Two legs hold a drone's inspection arm off the wall. This piece joins them to the slide and to the link that moves them. Datum: x from the arm's middle plane, y back from the feet, z up from the leg bottoms, in mm.

- Legs: seats at y = 46.5, sunk 2 mm into the leg, x from 40 to 53.7 on both sides, z from 44 to 62.3; M3 threads at x = ±50, z = 48 and 56.5; a 2.8 peg at x = ±43, z = 48.
- Slide block: face at x = 9.5, centre at y = 100, z = 47; four M2 threads, 13 × 12 apart.
- Link: M3 shoulder screw from the far side at y = 89, z = 57.5, seated at x = -15.7.
- Room: a brush drum with its motor, x from -36 to 17, reaches back to y = 74 between the legs. The arm plate has a slot from z = 52 to 63, closed behind y = 82.

One foot, at x = ±47.5, z = 7.5, can take 20 N backward. Build rate: 60 a year.

Between drum and slot end there are 8 mm for the bar, and 11 mm of height in the slot. I use 5.5 × 8 mm, at y = 75.5 to 81 and z = 54 to 62. The ends come forward to the leg seats, so the beam bows round the drum.

The foot at x = -47.5 moves most under its load: it hangs 50 mm below the bar and twists the 50 mm of it between side arm and tongue. Nylon at this section would let that foot move 20 × 50² × 50 / (610 × 255), about 16 mm. Aluminium, with a shear modulus of 26,000 MPa, lets it move 0.4 mm. Bending adds to both. The seats face two ways, so it is milled from 6061-T6 in one piece.

- The side arms are 4 mm wide and 8 mm high, and see about 30 MPa under the foot load.
- Pads 3 mm thick and 17.5 mm high take two screws and the peg, which fixes the leg's angle.
- A 4 mm tongue hangs down over the slide block. Its neck is the worst section, at about 75 MPa.
- A 5 mm lug gives the link screw its thread.

CAD program (CadQuery, mm):

```python
"""Cross beam. The axes are the brief's; the origin is at its x = 0, y = 46.5, z = 62."""

import math
import cadquery as cq

CLEAR = {2: 2.4, 2.5: 2.9, 3: 3.4}  # ISO 273 medium
NYLON_T = 0.8
SHIM_T = 1
PLATE_T = 3
PLATE_FAR, PLATE_NEAR = -PLATE_T / 2, PLATE_T / 2
HORN_T = 3
FEED_AT = (120.5, 57.5)
POST_L = 25
SERVO_PLATE_T = 2
SERVO_FACE = PLATE_FAR - POST_L - SERVO_PLATE_T
HORN_X = SERVO_FACE + HORN_T
LEG_GUIDE = dict(block=(30.8, 17, 8), holes=[(a, b) for a in (-6.5, 6.5) for b in (-6, 6)])
CRANK_R = 15.5
LINK_L = 32
LINK_W = 7
FEET_OUT = -16
WRIST = (FEED_AT[0] - CRANK_R - LINK_L - FEET_OUT, FEED_AT[1])
CRANK_SEAT = HORN_X + PLATE_T + SHIM_T
LINK_X = CRANK_SEAT + NYLON_T + 0.1
WRIST_SEAT = LINK_X + PLATE_T + NYLON_T + 0.1
BLOCK_AT = (100, 47)
BEAM_FACE, BEAM_TOP, BEAM_H, BEAM_Y, BEAM_DEEP, BEAM_CORNER = 46.5, 62, 8, 75.5, 5.5, 3.5
PAD_X, PAD_T, PAD_H, SIDE_ARM_W = (38.5, 53.5), 3, 17.5, 4
LEG_SCREW_X, LEG_SCREW_Z, LEG_PEG, LEG_PEG_D = 50, (48, 56.5), (43, 48), 3
TONGUE_X, TONGUE_T, TONGUE_Y, TONGUE_STEP, TONGUE_HOLE = PLATE_NEAR + LEG_GUIDE["block"][2], 4, (85, 110), (90, 56), 8
TONGUE_H, LUG_X, LUG_T = BEAM_TOP - BLOCK_AT[1] + LEG_GUIDE["block"][1] / 2, WRIST_SEAT + SHIM_T, 5


def rounded_outline(corners, origin=(0, 0, 0)):
    """A polygon with its own radius at each corner."""
    points = [cq.Vector(x, y) for x, y, _ in corners]
    outline = cq.Workplane("XY", origin=origin)
    for i, (x, y, radius) in enumerate(corners):
        corner = points[i]
        before = (points[i - 1] - corner).normalized()
        after = (points[(i + 1) % len(points)] - corner).normalized()
        half = before.getAngle(after) / 2
        start = corner + before * (radius / math.tan(half))
        end = corner + after * (radius / math.tan(half))
        middle = corner + (before + after).normalized() * (radius / math.sin(half) - radius)
        outline = outline.lineTo(start.x, start.y) if i else outline.moveTo(start.x, start.y)
        outline = outline.threePointArc((middle.x, middle.y), (end.x, end.y))
    return outline.close()


# The beam from above, about the middle between its pads: bar, pads and tongue, each with its depth
inner, outer, arm, back = *PAD_X, PAD_X[0] + SIDE_ARM_W, BEAM_Y + BEAM_DEEP
pad, lug, edge = BEAM_FACE + PAD_T, WRIST[0] + LINK_W / 2, 0.5
tongue = TONGUE_X + TONGUE_T

bar = rounded_outline(
    [(inner, BEAM_FACE, edge), (outer, BEAM_FACE, edge), (outer, pad, edge), (arm, pad, BEAM_CORNER), (arm, 61, 8), (23, back, 8),
     (tongue, back, 6), (tongue, TONGUE_Y[1], edge), (TONGUE_X, TONGUE_Y[1], edge), (TONGUE_X, back, BEAM_CORNER),
     (LUG_X + LUG_T, back, BEAM_CORNER), (LUG_X + LUG_T, lug, edge), (LUG_X, lug, edge), (LUG_X, back, BEAM_CORNER),
     (-arm, back, 11), (-arm, pad, BEAM_CORNER), (-outer, pad, edge), (-outer, BEAM_FACE, edge), (-inner, BEAM_FACE, edge),
     (-inner, BEAM_Y, 6), (21, BEAM_Y, 5), (inner, 57.5, 5)],
    origin=(0, -BEAM_FACE, 0),
).extrude(-BEAM_H)

beam = bar
for side in (-1, 1):
    beam = beam.union(
        cq.Workplane("XY")
        .center(side * (inner + outer) / 2, PAD_T / 2)
        .rect(outer - inner, PAD_T)
        .extrude(-PAD_H)
        .edges("|Z")
        .fillet(edge)
    )

blade = (
    cq.Workplane("XY", origin=(TONGUE_X, TONGUE_Y[0] - BEAM_FACE, 0))
    .rect(TONGUE_T, TONGUE_Y[1] - TONGUE_Y[0], centered=False)
    .extrude(-TONGUE_H)
    .edges("|Z")
    .fillet(edge)
)
step = cq.Workplane("XY", origin=(TONGUE_X, TONGUE_STEP[0] - BEAM_FACE, TONGUE_STEP[1] - BEAM_TOP)).box(
    4 * TONGUE_T, TONGUE_Y[1], BEAM_H, centered=(True, False, False)
)
beam = beam.union(blade).cut(step)

# Screw and peg holes of the pads
pad_face = cq.Workplane("XZ", origin=(0, 0, -BEAM_TOP))
screws = [(side * LEG_SCREW_X, z) for z in LEG_SCREW_Z for side in (-1, 1)]
pegs = [(side * LEG_PEG[0], LEG_PEG[1]) for side in (-1, 1)]
beam = beam.cut(pad_face.pushPoints(screws).circle(CLEAR[3] / 2).extrude(-(PAD_T + 1)))
beam = beam.cut(pad_face.pushPoints(pegs).circle(LEG_PEG_D / 2).extrude(-(PAD_T + 1)))

# Holes of the tongue, for the block of the leg guide
tongue_face = cq.Workplane("YZ", origin=(tongue, -BEAM_FACE, -BEAM_TOP))
block_holes = [(BLOCK_AT[0] + a, BLOCK_AT[1] + b) for a, b in LEG_GUIDE["holes"]]
beam = beam.cut(tongue_face.pushPoints(block_holes).circle(CLEAR[2] / 2).extrude(-(TONGUE_T + 1)))
beam = beam.cut(tongue_face.pushPoints([BLOCK_AT]).circle(TONGUE_HOLE / 2).extrude(-(TONGUE_T + 1)))

# The hole of the lug is tapped
lug_face = cq.Workplane("YZ", origin=(LUG_X, -BEAM_FACE, -BEAM_TOP))
beam = beam.cut(lug_face.pushPoints([WRIST]).circle(3 / 2).extrude(LUG_T + 1))

result = beam
```
